The upper arm of a long-reach robot needs a straight member between two cast aluminium ends. Measured along the arm from the shoulder axis, their shoulders stand at 125 and 560 mm. The castings' ends will be cut to suit your section, up to 110 mm across, and must be joined to it permanently. A 12.5 mm cable harness passes inside and needs an 83 mm opening where it swings across.

The tool is 1,465 mm from the shoulder axis. Picking up 4 kg there may bend this member by no more than 0.3 mm at the tool. A crash into the end stops brings 1,000 N m of bending or 820 N m of torsion. Every gram loads the shoulder motor. The arm works in coolant splash. Quantity: 300 a year.

Bending and torsion from any side, with cables inside, call for a round tube. Drawn 6061-T6 is light and welds to the cast ends, so the piece is only sawn to 435 mm.

Stiffness sets the section. With 39 N at the tool, Ø100 × 4 (I = 1.39 million mm⁴) gives 0.23 mm there. Ø90 × 4 gives 0.32 mm and fails. Ø100 × 3 gives 0.29 mm, which leaves nothing for tolerances and a thinner wall to weld. The tube weighs 1.4 kg.

Strength follows easily: 1,000 N m over 27,800 mm³ is 36 MPa, and 820 N m of torsion is 15 MPa. Both are low enough for metal softened by the weld. The 92 mm bore leaves room for a spigot round the 83 mm cable opening.

The part in build123d (millimetres):

```python
"""Upper tube."""

from build123d import *

def top(z):
    return Plane((0, 0, z), x_dir=(1, 0, 0), z_dir=(0, 0, 1))


UPPER_TUBE_D = 100
UPPER_TUBE_WALL = 4
UPPER_TUBE_FROM, UPPER_TUBE_TO = 125, 560  # the welds are dressed flush
d = UPPER_TUBE_D
wall = UPPER_TUBE_WALL
low = UPPER_TUBE_FROM
high = UPPER_TUBE_TO

with BuildPart() as piece:
    with BuildSketch(top(low)):
        Circle(d / 2)
        Circle(d / 2 - wall, mode=Mode.SUBTRACT)
    extrude(amount=high - low)

result = piece.part
```
